This part joins the boom of an arm exerciser to its stand and lets it tilt from level to 80 degrees down, in steps of 20. Ten a year, indoors, greased. Positions are from the pivot axis with the boom level.

- Stand arm: aluminium, 18 mm thick, with a 20 mm bore for the pivot.
- Plunger in the arm: 6 mm pin, 28 mm from the axis on the side away from the patient, reaching 5 mm past the arm's face.
- Stop pin in the arm: 5 mm, 20 mm from the axis on the patient's side, reaching 3.5 mm past the face.
- Behind the arm: disc spring 31.5 x 16.3 mm, to be held at 2 mm height, where it gives 3.4 kN; washer and M10 x 20 screw.
- Boom: 12 mm tube, square to the pivot, its axis 20.5 mm from the arm's face.
- A cap closes over the tube with a 1 mm gap, on four M5 screws at ±17 mm along and ±10.5 mm across it.
- Load: 25 N m about the pivot.

Pivot and clamp are one turned piece, so no joint between them can work loose. Steel suits it: the pivot turns in aluminium, and aluminium on aluminium would gall.

The disc is 70 mm across and 20 mm thick, which leaves 4 mm of metal outside the index holes. Those are five, 6.1 mm wide, 20 degrees apart. At 25 N m the plunger presses with 25 / 0.028 = 890 N, or about 30 MPa over its 5 mm of depth. A groove 6 mm wide and 4 mm deep sweeps 80 degrees round the 5 mm stop pin and ends the tilt about 1.4 degrees beyond the outer holes.

The 19.94 mm pivot ends 0.5 mm inside the arm's back. A 16 mm neck goes on to 2 mm beyond it, and the washer seats hard on that, so the neck and not the fitter sets the spring's height. The front has half the tube's seat and four blind M5 threads.

The part in FreeCAD (millimetres):

```python
"""Boom clamp. Along its pivot; the fixed tube lies along x. Its back has the plunger's holes, and a groove for the pin that ends the tilt."""

import FreeCAD as App
import Part
from FreeCAD import Vector
from math import cos, radians, sin, tan

TUBE_D = 12
ARM_T = 18
CLAMP_D = 70
CLAMP_T = 20
PIVOT_D = 20
PIVOT_PLAY = 0.06
PIVOT_CHAMFER = 0.6
PIVOT_NECK_D, PIVOT_NECK_CHAMFER, PIVOT_SHORT, PIVOT_SPRING_H = 16, 0.3, 0.5, 2
TILT_STEP = 20
TILT_STEPS = 4
INDEX_R = 28
INDEX_HOLE = (6.1, 6.5)
TILT_STOP_R = 20
TILT_GROOVE_W = 6
TILT_GROOVE_DEPTH = 4
CAP_GAP = 1
CAP_SCREW_X = 17
CAP_SCREW_Z = 10.5


def polar(r, angle, z=0):
    return Vector(r * cos(radians(angle)), r * sin(radians(angle)), z)


def turned(section):
    """A turned piece from its half section as (r, z)."""
    points = [Vector(r, 0, z) for r, z in section]
    face = Part.Face(Part.makePolygon(points + points[:1]))
    return face.revolve(Vector(0, 0, 0), Vector(0, 0, 1), 360)


def drill_point(d, depth):
    """Half section of a blind hole that ends in a 118 degree point, down from z = 0."""
    return [(0, 0), (d / 2, 0), (d / 2, -depth), (0, -depth - d / 2 / tan(radians(59)))]


def blind_hole(d, depth, tap=0, tap_depth=0):
    hole = turned(drill_point(d, depth))
    if tap:
        hole = hole.fuse(Part.makeCylinder(tap / 2, tap_depth, Vector(0, 0, -tap_depth)))
    return hole


CAP_SCREWS = [(i * CAP_SCREW_X, j * CAP_SCREW_Z) for i, j in ((-1, -1), (1, -1), (1, 1), (-1, 1))]
CLAMP_TAP_DEPTH = 9
PIVOT_TAP_DEPTH = 20
FULL_TILT = TILT_STEP * TILT_STEPS
CLAMP_FACE, PIVOT_R, PIVOT_NECK_R = -CAP_GAP / 2, (PIVOT_D - PIVOT_PLAY) / 2, PIVOT_NECK_D / 2
CLAMP_BACK = CLAMP_FACE - CLAMP_T
INDEX_HOLES = [polar(INDEX_R, 180 + k * TILT_STEP, CLAMP_BACK) for k in range(TILT_STEPS + 1)]
PIVOT_STEP, PIVOT_END = CLAMP_BACK - ARM_T + PIVOT_SHORT, CLAMP_BACK - ARM_T - PIVOT_SPRING_H
CLAMP_SKIN = [(PIVOT_NECK_R - PIVOT_NECK_CHAMFER, PIVOT_END), (PIVOT_NECK_R, PIVOT_END + PIVOT_NECK_CHAMFER), (PIVOT_NECK_R, PIVOT_STEP),
              (PIVOT_R - PIVOT_CHAMFER, PIVOT_STEP), (PIVOT_R, PIVOT_STEP + PIVOT_CHAMFER), (PIVOT_R, CLAMP_BACK), (CLAMP_D / 2 - 1, CLAMP_BACK), (CLAMP_D / 2, CLAMP_BACK + 1),
              (CLAMP_D / 2, CLAMP_FACE - 1), (CLAMP_D / 2 - 1, CLAMP_FACE)]


def tilt_groove():
    """Round-ended groove about the pivot, up from the clamp's back."""
    inner, outer = TILT_STOP_R - TILT_GROOVE_W / 2, TILT_STOP_R + TILT_GROOVE_W / 2
    start_tip = polar(TILT_STOP_R, 0, CLAMP_BACK) + polar(TILT_GROOVE_W / 2, -90)
    end_tip = polar(TILT_STOP_R, FULL_TILT, CLAMP_BACK) + polar(TILT_GROOVE_W / 2, FULL_TILT + 90)
    a, b = polar(outer, 0, CLAMP_BACK), polar(outer, FULL_TILT, CLAMP_BACK)
    c, d = polar(inner, FULL_TILT, CLAMP_BACK), polar(inner, 0, CLAMP_BACK)
    arcs = [
        Part.Arc(a, polar(outer, FULL_TILT / 2, CLAMP_BACK), b),
        Part.Arc(b, end_tip, c),
        Part.Arc(c, polar(inner, FULL_TILT / 2, CLAMP_BACK), d),
        Part.Arc(d, start_tip, a),
    ]
    face = Part.Face(Part.Wire([arc.toShape() for arc in arcs]))
    return face.extrude(Vector(0, 0, TILT_GROOVE_DEPTH))


clamp = turned([(0, PIVOT_END), *CLAMP_SKIN, (0, CLAMP_FACE)])
clamp = clamp.cut(Part.makeCylinder(TUBE_D / 2, 2 * CLAMP_D, Vector(-CLAMP_D, 0, 0), Vector(1, 0, 0)))

cap_hole = blind_hole(4.2, CLAMP_TAP_DEPTH + 3, 5, CLAMP_TAP_DEPTH)
for x, y in CAP_SCREWS:
    clamp = clamp.cut(cap_hole.translated(Vector(x, y, CLAMP_FACE)))

index_hole = blind_hole(*INDEX_HOLE).rotated(Vector(0, 0, 0), Vector(1, 0, 0), 180)
for place in INDEX_HOLES:
    clamp = clamp.cut(index_hole.translated(place))

pivot_hole = blind_hole(8.5, PIVOT_TAP_DEPTH + 5, 10, PIVOT_TAP_DEPTH).rotated(Vector(0, 0, 0), Vector(1, 0, 0), 180)
clamp = clamp.cut(pivot_hole.translated(Vector(0, 0, PIVOT_END)))

clamp = clamp.cut(tilt_groove())

result = clamp.removeSplitter()
Part.show(result)
```
